Steel posts pass through the thin outer shell of a fan duct on a cargo drone. The shell's edge round each post needs reinforcing against flutter and handling.

- The shell is 3 mm carbon laminate. Its outside radius is about 598 mm round the duct and 1,400 mm in the upright direction, both bulging outward.
- The shell has a 24 mm hole round the post, drilled along the post's axis.
- The post is 20 mm in diameter and crosses the surface 14.5° off square. It must not touch, because the shell isn't meant to carry its load.
- The reinforcement goes on the outside, in the fan's surrounding airflow, so it should stand out as little as possible.
- Rain and sun; -20 to +40 °C.
- Sixteen pieces a year.

A patch of glass cloth in epoxy suits a surface that curves both ways. Wet cloth follows the duct's shape, where flat sheet would have to be forced. Glass is stiff enough here, and the carbon shell beneath does the rest.

It is 1 mm thick, a low step in the airflow, and is bonded on with a 0.1 mm glue line. At 130 mm wide and 150 mm high it reaches more than 50 mm beyond the hole on every side, which spreads the edge's movement over a broad area of shell.

The hole is 26 mm, larger than the shell's. The slanted post covers about 20.7 mm of the surface, so it stays clear. The extra 0.6 to 1 mm round the hole also means that a slightly misplaced pad doesn't close the shell's own clearance.

The pad is laid up on the duct's curve and drilled afterwards. Bare epoxy chalks in the sun and cut glass edges draw in rain. So once bonded, the pad is lightly sanded and gets a coat of two-part polyurethane paint for outdoor use, over its rim and the edge of its hole too. This is done before the duct goes onto its posts, while the hole's edge is still within reach. The coat is about 0.1 mm thick, and the post stays more than 2 mm clear of the pad.

CAD program (build123d, mm):

```python
"""Upper pad."""

import cmath
import math
from collections import namedtuple
from build123d import *

Drilled = namedtuple("Drilled", "at way d depth kind", defaults=["through"])      # or "tap", "ream", "blind", "blind tap"


def around(count, r, z=0, first=0):
    """Points on a circle about z."""
    return [(r * math.cos(a), r * math.sin(a), z) for a in (math.radians(first + 360 * k / count) for k in range(count))]


def radial(count, r, z, first, *hole):
    """Holes that run in toward z."""
    return [Drilled(at, (-at[0] / r, -at[1] / r, 0), *hole) for at in around(count, r, z, first)]


GLUE = 0.1
PITCH = {3: 0.5, 4: 0.7, 5: 0.8, 6: 1, 8: 1.25, 10: 1.5, 12: 1.75, 16: 2, 20: 2.5}      # ISO 261, coarse
SKIN = 3
THROAT = 482.5
EXIT_Z = -530
SEAT = THROAT + SKIN + GLUE                   # outside radius of the duct's inner wall, with a glue line
BARREL = [12, (20, -9.5), 550, (1400, 14), (39, 85.5)]
PAD, PAD_W, PAD_H, PAD_HOLE = 1, 130, 150, 26      # wet-laid glass patches, painted once they are bonded
STRUT_Z = 205
POSTS = ((STRUT_Z, 100, 598), (-150, 50, 550))      # upper and lower: height, length, radius of the shell there


def xy(line):
    return [(p.real, p.imag) for p in line]


def drill(holes):
    """Drills the piece in work. A blind tapped hole runs on at its core size and ends in the drill's point."""
    tools = []
    for at, way, d, depth, kind in holes:
        core, deep = (d - PITCH[d], depth + 3 * PITCH[d]) if kind == "blind tap" else (d, depth)
        point = 0.3 * core if kind.startswith("blind") else 0
        line = [(0, 0), (d / 2, 0), (d / 2, depth), (core / 2, depth), (core / 2, deep), (0, deep + point)]
        tools.append(Plane(at, z_dir=way) * Solid.revolve(Plane.XZ * face_of(dict.fromkeys(line)), 360, Axis.Z))
    add(tools, mode=Mode.SUBTRACT, clean=False)


def face_of(corners):
    return Face(Wire.make_polygon([(*corner, 0) for corner in corners]))


def track(start, heading, moves, aside=0):
    """The points of each move (a length, or a radius and degrees to the left), aside to the left of the line."""
    at, way, spans = complex(*start), cmath.rect(1, math.radians(heading)), []
    for move in moves:
        if isinstance(move, tuple):
            centre, turn = at + 1j * way * math.copysign(*move), cmath.rect(1, math.radians(move[1] / 2))
            spans.append([centre + (at + 1j * way * aside - centre) * turn ** k for k in range(3)])
            at, way = centre + (at - centre) * turn ** 2, way * turn ** 2
        else:
            spans.append([at + way * complex(run, aside) for run in (0, move)])
            at += way * move
    return spans


def outlined(spans):
    """The face inside straights (two points) and arcs (three); gaps between them are closed straight."""
    edges = []
    for span, following in zip(spans, spans[1:] + spans[:1]):
        edges.append((Edge.make_line if len(span) == 2 else Edge.make_three_point_arc)(*xy(span)))
        if abs(span[-1] - following[0]) > 1e-6:
            edges.append(Edge.make_line(*xy([span[-1], following[0]])))
    face = Face(Wire(edges))
    return face if face.normal_at().Z > 0 else -face


def strip(line, thickness, aside=0):
    """The section of a sheet that lies to the left of a track (to the right, if the thickness is negative)."""
    return outlined(track(*line, aside) + [span[::-1] for span in track(*line, aside + thickness)[::-1]])


def barrel_line():
    return (SEAT + SKIN, EXIT_Z), 90, BARREL


post = POSTS[0]

z, _, r = post
with BuildPart() as doubler:
    revolve((Plane.XZ * strip(barrel_line(), -PAD, -GLUE)).rotate(Axis.Z, -10), Axis.Z, 20)
    with Locations((SEAT, 0, z)):
        Box(2 * SEAT, PAD_W, PAD_H, mode=Mode.INTERSECT)
    drill(radial(1, r + 10, z, 0, PAD_HOLE, 20))

result = doubler.part
```
